Please design the door that closes the battery bay under a radio-controlled toy. Datum: x from the toy's middle, y rearward, z up from the floor.

The chassis underside is flat at z = 8.5. The bay's mouth, with its contact slots, spans x ±28.1 and y -29.7 to 15.7. Three AA cells lie along x at y = -22, -7 and 8, with their lowest line at z = 9.2. They weigh 69 g together, and their contacts push along x, not on the door.

Two M2.5 screws at x = ±33.5, y = -13 go up into steel nuts at z = 11.6. Each screw is 8 mm long, with a 1.8 mm waist for 5 mm under its head. The toy standard wants the screws to stay in the door when it is off.

Keep clear of a switch slot that begins at x = 32.1, between y = -1.4 and 5.4. Keep door and screw heads (2.1 mm high) 4 mm off the floor. We need 200,000 a year.

The door carries only 0.7 N of cells, so a flat 2 mm plate in moulded ABS is enough. It laps the bay's mouth by about 2 mm all round. Its outer face stays 6.5 mm above the floor, and the screw heads 4.4 mm.

Two small ears reach out to the screws and end at y = -9, clear of the switch. Their holes are 2.1 mm. The M2.5 thread is run through once and cuts its way. After that the 1.8 mm waist slides freely, but the thread can't fall back out.

Two low ribs, 1.5 mm high, stand just inside the front and rear edges of the mouth with about 0.25 mm of play, and locate the door while the screws are started. Two more ribs, 2.5 mm high, run along x in the gaps between the cells, where there is room for them. They stiffen the plate across its 60 mm. Everything draws straight from a two-part mould.

The model, in CadQuery:

```python
"""Battery door."""

import cadquery as cq

WALL = 2.0
DRAFT = 1.0
FLOOR = (8.5, 11)
BAY_Y = -7
CELL_PITCH = 15
DOOR_SCREW = (33.5, -13)
DOOR_THREAD = 2.5


def plate(y, wide, high, r):
    """A round-cornered plate of the door's wall, narrowing downward by the draft."""
    outline = cq.Sketch().rect(wide, high).vertices().fillet(r)
    return (
        cq.Workplane("XY", origin=(0, y, FLOOR[0]))
        .placeSketch(outline)
        .extrude(-WALL, taper=DRAFT)
    )


def ribs(spacing, wide, thick, height):
    """A pair of ribs about the middle of the bay, rooted 1 mm deep in the door."""
    return (
        cq.Workplane("XY", origin=(0, BAY_Y, FLOOR[0] - 1))
        .pushPoints([(0, -spacing / 2), (0, spacing / 2)])
        .rect(wide, thick)
        .extrude(height + 1, taper=DRAFT)
    )


x, y = DOOR_SCREW
door = plate(BAY_Y, 60, 49, 2).union(plate(y, 2 * (x + 4), 8, 3.5))
door = door.union(ribs(CELL_PITCH, 51.4, 1.4, 2.5))
door = door.union(ribs(2 * 21.8, 40, 1.3, 1.5))

# narrower than the screws' thread, which keeps them in the door
screw_holes = (
    cq.Workplane("XY")
    .pushPoints([(x, y), (-x, y)])
    .circle((DOOR_THREAD - 0.4) / 2)
    .extrude(FLOOR[1])
)
door = door.cut(screw_holes)

result = door
```
